- Lid that joins two pilot-air holes in the top of a valve's end cap.
- Datum: the cap's flat top, at the midpoint between two M4 screws that stand at y = ±10.5 mm.
- The air holes, 3 mm across, are at x = -3.75 and +3.25. Air must cross from one to the other under the lid.
- An 11 x 1.5 O-ring, centred on the datum, surrounds both.
- Screws are 10 mm long with 8 mm heads, and must reach at least 5 mm into the cap. Tightening 0.8 Nm.
- The flat top is about 32 mm wide in y.
- Pressure up to 10 bar, -25 to 70 °C, 16,000 a year.

Ten bar over the O-ring's 14 outside lifts the lid with 154 N, or 77 N a screw, so a small solid plate is enough.

- One round recess, 14 across and 1.15 deep, does two jobs: it holds the O-ring at 23% squeeze, and the space inside the ring is the air's way across. Both holes lie within 5.3 of the centre, inside the ring's 5.5.
- The plate is 4.2 thick. That leaves 3 over the recess and lets the screws reach 5.8 into the cap.
- It measures 19.5 x 30, which just carries the 8 heads at y = ±10.5.
- The recess's inner corner is rounded 0.4, where bending would start a crack.

PA6-GF30 is moulded in two halves, parted at the underside, with 1 degree of draft. Core pins form the 4.5 screw holes, so nothing is machined.

CAD program (CadQuery, mm):

```python
"""Cover."""

from math import radians, tan
import cadquery as cq

BEVEL = 0.8
DRAFT = 1
COVER_L, COVER_W, COVER_H, COVER_R = 19.5, 30, 4.2, 5
COVER_SCREW_Y = 10.5
COVER_HOLE = 4.5
COVER_RING, COVER_RECESS, COVER_FILLET = (11, 1.5), 1.15, 0.4

lean = 2 * COVER_H * tan(radians(DRAFT))
bottom = cq.Sketch().rect(COVER_L, COVER_W).vertices().fillet(BEVEL).reset()
top = cq.Sketch().rect(COVER_L - lean, COVER_W - lean).vertices().fillet(COVER_R).reset()

# pilot air crosses inside the O-ring
recess = (
    cq.Workplane("XY")
    .circle(COVER_RING[0] / 2 + COVER_RING[1])
    .extrude(COVER_RECESS)
    .faces(">Z")
    .edges()
    .fillet(COVER_FILLET)
)

cover = (
    cq.Workplane("XY")
    .placeSketch(bottom, top.moved(cq.Location(cq.Vector(0, 0, COVER_H))))
    .loft()
    .cut(recess)
    .pushPoints([(0, -COVER_SCREW_Y), (0, COVER_SCREW_Y)])
    .circle(COVER_HOLE / 2)
    .cutThruAll()
)

result = cover
```
